A wall-mounted lecture hall camera needs an arm to carry it out from a steel wall plate. All sizes are from the plate's front face and lower edge. A steel shelf, 100 mm wide, lies along the top of the arm: its underside leaves the plate 99 mm up, rises at 20.5° to 219 mm up at 321 mm out, then runs level to 524 mm, where its lip turns down. Anchor washers 14 mm above the lower edge leave 108 mm between them. The worst load is 300 N downward, 460 mm out. Two 7 mm cables and one of 4 mm run inside the arm, entering and leaving through the shelf. A thin plastic guard, 100.1 mm wide inside, is taped round the outside. It hangs indoors, and we need 150 a year.

The arm has to be deep at the wall, slim at the tip and hollow for cables. A trough of 2 mm S235, laser cut and folded with two bends, does all three, and the shelf welded on top closes it. It is 100 mm wide, flush with the shelf, so it passes between the washers and fits the guard.

The web runs parallel to the shelf's slope, which keeps the sides 81 mm deep as far as the kink. Beyond it they taper to under 12 mm at the tip, where little bending is left. The side ends are cut at 20.5° to stand flat on the wall plate for welding.

At the root, 300 N × 460 mm is 138 N m. The open trough alone has a section modulus of about 6,700 mm³, so it sees some 20 MPa against a yield of 235 MPa. The arm is powder coated together with the welded bracket.

CAD program (CadQuery, mm):

```python
"""Arm, lying on its web with x along it.

The origin is on the plate's front face, 12 mm above its lower edge; in place the arm is tilted up by 20.5 degrees.
KINK_X is from the wall, 4 mm behind that face, and SHELF_Z is the top of the 2 mm shelf.
"""

from math import cos, radians, sin, tan
import cadquery as cq

PLATE_T = 4
ARM_W = 100  # width
ARM_T, ARM_R, ARM_RISE, ARM_ROOT_Z, ARM_L = 2, 2, 20.5, 12, 560
SHELF_Z = 221
KINK_X = 325
SHELF_ROOT_Z = SHELF_Z - (KINK_X - PLATE_T) * tan(radians(ARM_RISE))


def arm_side():
    """The top edge of the arm's flanges from root to tip, along the web and square to it."""
    rise, bend = radians(ARM_RISE), ARM_R + ARM_T
    depth = (SHELF_ROOT_Z - ARM_ROOT_Z) * cos(rise) - ARM_T
    kink_x, kink_z = KINK_X + ARM_T * tan(rise / 2) - PLATE_T, SHELF_Z - ARM_T - ARM_ROOT_Z
    kink = kink_x * cos(rise) + kink_z * sin(rise)
    return [(bend * tan(rise), bend), (depth * tan(rise), depth), (kink, depth), (ARM_L, depth - (ARM_L - kink) * tan(rise))]


def trough(side, width, t, r):
    """A U of sheet whose flanges end at the edge side."""
    length, height = side[-1][0] + 1, max(p[1] for p in side) + 1
    inside = (
        cq.Workplane("XY", origin=(0, 0, t))
        .box(length, width - 2 * t, height, centered=(False, True, False))
        .edges("|X and <Z")
        .fillet(r)
    )
    flanges = (
        cq.Workplane("XZ")
        .polyline([(side[0][0], -1), *side, (side[-1][0], -1)])
        .close()
        .extrude(width, both=True)
    )
    return (
        cq.Workplane("XY")
        .box(length, width, height, centered=(False, True, False))
        .edges("|X and <Z")
        .fillet(r + t)
        .cut(inside)
        .intersect(flanges)
    )


result = trough(arm_side(), ARM_W, ARM_T, ARM_R)
```
